Six of these keep the two 3 mm frame plates of a cargo multirotor apart, at places where no arm root supports them. The plates' inner faces lie 54 mm apart, set by the milled roots, and this part must match that height so that the plates stay flat.

An M4 x 10 button screw comes through a 4.5 mm hole in each plate, on the part's axis. It therefore reaches 7 mm past the plate's inner face. Allow for about 2 kN of clamping force from each screw. The inside of the hull is dry but may see condensation. We need 300 a year.

The job is a fixed distance between two screws, so a plain round post does it. It is sawn from 8 mm 6061 bar, faced to 54 mm and anodised. Facing matters most, since a long or short post would bow the plates.

Each end has an M4 thread 9 mm deep, which leaves 2 mm beyond the screw's 7 mm. The drill runs three pitches further, so that the tap never bottoms. Separate threads let either plate come off while the other still holds the post.

Round an M4 thread, 8 mm bar leaves a 2 mm wall. The ring's area is 38 mm², so 2 kN of clamping gives 53 MPa, far below the yield of 6061-T6. Chamfers of 0.4 mm take the burr off the ends, so that they sit flat.

The model, in CadQuery:

```python
"""Standoff."""

import cadquery as cq

PITCH = {2: 0.4, 3: 0.5, 4: 0.7, 5: 0.8, 6: 1, 8: 1.25}  # ISO metric coarse
ROOT_H = 54
STANDOFF_D = 8
STANDOFF_THREAD = 9


def tap(body, face, d, depth):
    """A blind thread, drilled three pitches deeper."""
    return (
        body.faces(face)
        .workplane(origin=(0, 0, 0))
        .cboreHole(d - PITCH[d], d, depth, depth + 3 * PITCH[d])
    )


standoff = (
    cq.Workplane("XY")
    .circle(STANDOFF_D / 2)
    .extrude(ROOT_H)
    .faces("<Z or >Z")
    .edges()
    .chamfer(0.4)
)
for face in ("<Z", ">Z"):
    standoff = tap(standoff, face, 4, STANDOFF_THREAD)

result = standoff
```
